A one-sided wheel carrier for a steered, motor-driven wheel; 1,600 a year, indoors.
- Datum: steering axis x = 0, outboard positive; z up from the floor.
- Wheel: 125 diameter, 62 wide, centred at x = 0. Its hub reaches x = -40.5.
- Axle: 17 diameter at z = 62.5, ending at x = -60, with a flat on top at z = 69.5 from x = -42 inward. A separate clamp holds it from below with two M6 screws, 30 apart.
- Steering spindle: stands on top, with a stop disc under its shoulder that lies at z = 141. It has a spigot of 24, four M5 screws from below on a 31 circle, at 45 degrees to x, and a 4 mm dowel on the same circle, straight outboard.
- Cable: leaves the axle's end, passes a plug 30 x 24 x 8.8 centred at z = 120, and goes up the hollow spindle as flat cable 6.3 wide. The plug needs a screwed guard.
- Load: 2,400 N upward at the wheel, as a shock.
- All within 78 mm of the steering axis.

The part is an L with the same section all along, so it is sawn from an extruded 6061-T6 angle, 56 wide. It is milled from its two outer faces only, and drilled in a jig. Cutting it from solid would turn most of the block into chips.

The arm is 12 thick and passes 4 mm above the tyre. The leg is 18 thick and starts at x = -42, just clear of the hub. A notch in its foot takes the axle. The flat bears on the notch's roof, which takes the upward push of the wheel, and the flat also stops the axle from turning. But the load acts 42 mm outboard of the leg's face and pries the axle against the clamp, whose screws lie only 9 mm behind that face. They carry 2,400 x 42 / 9 = 11,200 N, or 5,600 N each. Tightened to less than that, they let the axle tilt, so they need about 9,000 N each. The roof then bears 18,000 + 2,400 = 20,400 N, centred 2,400 x 51 / 20,400 = 6 mm from the screws toward the wheel, only 3 mm behind the leg's face. Even spread evenly over 6 mm of the flat, which is 9.6 wide, that is 20,400 / (6 x 9.6) = 350 MPa, and 6061-T6 yields at about 275. The roof's edge would crush and the screws slacken, so the part as drawn misses the shock load. The angle must be extruded in 7075-T6 instead, which yields at about 460 MPa; the shape can stay.

The cable climbs in a groove 8 wide in the leg's back, with a 9 mm deep pocket for the plug. That pocket is the weakest section. At 2,400 N with a lever of 49 mm it sees about 90 MPa, far below the alloy's yield.

A 5 mm bevel fills the inner corner. Black anodising finishes it.

The part in FreeCAD (millimetres):

```python
"""Wheel bracket."""

import math
import FreeCAD as App
import Part
from FreeCAD import Vector

SIDES = (1, -1)
TYRE_D = 125
AXLE_Z = TYRE_D / 2
AXLE_D = 17
AXLE_FLAT = 7
ARM_Z, BRACKET_T, BRACKET_W, LEG_X, LEG_Z, LEG_T = 129, 12, 56, -42, 60, 18
ARM_TOP = ARM_Z + BRACKET_T
CLAMP_PITCH = 30
CHANNEL_W, CHANNEL_Z, GROOVE_DEPTH, GROOVE_FROM_Z = 8, 133, 9, 88
GUARD_Z = 122
GUARD_PITCH = 42
WHEEL_PLUG_W, WHEEL_PLUG_L, WHEEL_PLUG_Z = 30, 24, 120
SPINDLE_PILOT_D = 24
PILOT_DEPTH = 2
SPINDLE_PCD = 31
DOWEL_PLAY = 0.05
DOWEL_SLIP_D = 4 + DOWEL_PLAY
PITCH = {2.5: 0.45, 3: 0.5, 4: 0.7, 5: 0.8, 6: 1.0, 12: 1.75}
CLEAR = {2.5: 2.9, 3: 3.4, 4: 4.5, 5: 5.5, 6: 6.6}
SUNK_HEAD = {3: 6.8, 4: 9.0, 5: 11.2, 6: 13.5}
UP, DOWN, FORWARD = Vector(0, 0, 1), Vector(0, 0, -1), Vector(1, 0, 0)


def circle_of(pcd, count, z, start=0):
    return [Vector(pcd / 2 * math.cos(a), pcd / 2 * math.sin(a), z) for a in (math.radians(start + k * 360 / count) for k in range(count))]


def holes(part, points, direction, d, depth):
    for point in points:
        part = part.cut(Part.makeCylinder(d / 2, depth, point, direction))
    return part


def tapped(part, points, direction, d, depth):
    """Blind threads, with the tap drill two pitches deeper."""
    part = holes(part, points, direction, d, depth)
    return holes(part, points, direction, d - PITCH[d], depth + 2 * PITCH[d])


def countersunk(part, points, direction, d, depth):
    mouth = SUNK_HEAD[d]
    part = holes(part, points, direction, CLEAR[d], depth)
    for point in points:
        part = part.cut(Part.makeCone(mouth / 2, CLEAR[d] / 2, (mouth - CLEAR[d]) / 2, point, direction))
    return part


def groove(start, end, half_width, depth):
    """A groove that is square at its start and round about its end."""
    tip = end + (end - start).normalize() * half_width.Length
    a, b, c, d = start - half_width, end - half_width, end + half_width, start + half_width
    edges = [Part.LineSegment(a, b), Part.Arc(b, tip, c), Part.LineSegment(c, d), Part.LineSegment(d, a)]
    return Part.Face(Part.Wire([e.toShape() for e in edges])).extrude(depth)


def rounded(box, radius, from_z):
    """Rounds the box's edges along x that lie above from_z."""
    edges = [e for e in box.Edges if e.BoundBox.XLength > box.BoundBox.XLength / 2 and e.CenterOfMass.z > from_z]
    return box.makeFillet(radius, edges)


LEG_BACK = LEG_X - LEG_T
CLAMP_SCREWS = [Vector(LEG_X - LEG_T / 2, side * CLAMP_PITCH / 2, LEG_Z) for side in SIDES]
GUARD_SCREWS = [Vector(LEG_BACK, side * GUARD_PITCH / 2, GUARD_Z) for side in SIDES]
SPINDLE_SCREWS, SPINDLE_DOWEL = circle_of(SPINDLE_PCD, 4, ARM_Z, 45), circle_of(SPINDLE_PCD, 1, ARM_TOP)


def bracket_section():
    nose = BRACKET_W / 2
    points = [(LEG_BACK, LEG_Z), (LEG_X, LEG_Z), (LEG_X, ARM_Z - 5), (LEG_X + 5, ARM_Z), (nose, ARM_Z), (nose, ARM_TOP), (LEG_BACK, ARM_TOP)]
    return Part.Face(Part.makePolygon([Vector(x, -BRACKET_W / 2, z) for x, z in points + points[:1]]))


def axle_notch():
    width, bottom = AXLE_D + 0.1, LEG_Z - 5
    box = Part.makeBox(LEG_T, width, AXLE_Z + AXLE_FLAT - bottom, Vector(LEG_BACK, -width / 2, bottom))
    return rounded(box, 3.5, LEG_Z)


def plug_pocket(play=0.4):
    width, length = WHEEL_PLUG_W + play, WHEEL_PLUG_L + play
    bottom = WHEEL_PLUG_Z - length / 2
    box = Part.makeBox(GROOVE_DEPTH, width, length, Vector(LEG_BACK, -width / 2, bottom))
    return rounded(box, CHANNEL_W / 2 + play / 2 + 0.3, bottom - 1)


def make_wheel_bracket():
    """An L of extruded aluminium: the axle's flat bears in its foot, and the cable climbs in a groove, where its plug lies under the guard."""
    r = CHANNEL_W / 2
    half_width = Vector(0, r, 0)
    bracket = bracket_section().extrude(Vector(0, BRACKET_W, 0))
    bracket = holes(bracket, [Vector(0, 0, ARM_TOP)], DOWN, SPINDLE_PILOT_D, PILOT_DEPTH)
    bracket = bracket.cut(groove(Vector(LEG_BACK - r, 0, CHANNEL_Z), Vector(0, 0, CHANNEL_Z), half_width, UP * (ARM_TOP - CHANNEL_Z)))
    bracket = bracket.cut(groove(Vector(LEG_BACK, 0, ARM_TOP + r), Vector(LEG_BACK, 0, GROOVE_FROM_Z + r), half_width, FORWARD * GROOVE_DEPTH))
    bracket = bracket.cut(plug_pocket())
    bracket = bracket.cut(axle_notch())
    bracket = countersunk(bracket, SPINDLE_SCREWS, UP, 5, BRACKET_T)
    bracket = holes(bracket, SPINDLE_DOWEL, DOWN, DOWEL_SLIP_D, BRACKET_T)
    bracket = tapped(bracket, CLAMP_SCREWS, UP, 6, 12)
    bracket = tapped(bracket, GUARD_SCREWS, FORWARD, 3, 7.5)
    return bracket.removeSplitter()


result = make_wheel_bracket()
Part.show(result)
```
